- The washable face of a scrubbing strip on a window robot. A foam core, cut to suit, fills it from behind.
- Datum: the front edge of the main wiping pad, x forward, y = 0 in the middle.
- Carrier plate behind it: x = 7.5 to 52, y = ±115.5 as far as x = 36, then ±100. Its face lies 5 mm from the strip's free glass side.
- Corner probes: 12.4 mm across at (49.5, ±112.5), swinging 2.2 mm each way.
- Window frames can come as close as x = 56.1 and y = ±119.1.
- It shuttles ±1.5 mm in y, 20 times a second, pressed on with 3 N.
- Drying air must get out between the two pads.
- Wet with cleaner, machine washed.
- 50,000 a year, plus spares.

Dirt has to be loosened close to the frame, so the strip reaches nearly as far as the frames allow: 47 x 234 mm. With its 1.5 mm stroke it reaches 118.5 mm to the side, still short of a frame at 119.1. At the front it ends 2.6 mm short of the frame.

It starts 6.5 mm ahead of the main pad, which leaves the slot for the drying air. Both front corners are cut back, to x = 36 and y = ±90.5, and the probes swing well clear of the cloth.

Microfibre lifts dirt and survives washing. The 1 mm cloth is stretched over a form of the core's shape and trimmed level with the back. The result is a tray 5 mm high and open behind, which is then sewn to the foam. The edge toward the glass is rounded 2.5 mm, so the cloth bends without a crease and slides over dirt.

The part in FreeCAD (millimetres):

```python
"""Mop pad. The front edge of the main pad, the brief's datum, lies at x = 71.5 here; z = 0 is the glass side, and z runs toward the carrier."""

import math
import FreeCAD as App
import Part
from FreeCAD import Vector

PAD_T = 5
PILE_T, PAD_EDGE = 1, 2.5  # the microfibre cover, and its rounded edge
MOP_REAR = 78
MOP_FRONT = 125
MOP_W = 234
MOP_NOTCH = (107.5, 90.5)


def outline(points, z=0):
    """A closed, square-cornered polygon at height z. A point's third value rounds its corner."""
    arcs = []
    for before, (x, y, r), after in zip([points[-1], *points], points, [*points[1:], points[0]]):
        corner = Vector(x, y, z)
        a = Vector(before[0] - x, before[1] - y, 0).normalize()
        b = Vector(after[0] - x, after[1] - y, 0).normalize()
        middle = corner + (a + b) * (r * (1 - math.sqrt(0.5)))
        arcs.append((corner + a * r, middle, corner + b * r))
    edges = []
    for arc, following in zip(arcs, [*arcs[1:], arcs[0]]):
        edges.append(Part.Arc(*arc).toShape())
        edges.append(Part.LineSegment(arc[2], following[0]).toShape())
    return Part.Face(Part.Wire(edges))


def both_sides(points):
    """The left half of an outline, followed by its mirror image."""
    return [*points, *[(p[0], -p[1], *p[2:]) for p in reversed(points)]]


def inset_corners(points, by):
    """The corners of a square-cornered, counterclockwise outline, moved in by so much."""
    moved = []
    for before, (x, y, r), after in zip([points[-1], *points], points, [*points[1:], points[0]]):
        a = Vector(x - before[0], y - before[1], 0).normalize()
        b = Vector(after[0] - x, after[1] - y, 0).normalize()
        moved.append((x - by * (a.y + b.y), y + by * (a.x + b.x), r - by * a.cross(b).z))
    return moved


MOP_PAD = both_sides([(MOP_FRONT, MOP_NOTCH[1], 2.8), (*MOP_NOTCH, 9), (MOP_NOTCH[0], MOP_W / 2, 2.8), (MOP_REAR, MOP_W / 2, 2.8)])


def pad_body(shape, inset=0):
    """A pad's outer body, or with an inset the room of its core."""
    body = outline(inset_corners(shape, inset), inset).extrude(Vector(0, 0, PAD_T))
    bottom_edges = [e for e in body.Edges if abs(e.CenterOfMass.z - inset) < 0.01]
    return body.makeFillet(PAD_EDGE - inset, bottom_edges)


cover = pad_body(MOP_PAD).cut(pad_body(MOP_PAD, PILE_T))

result = cover
Part.show(result)
```
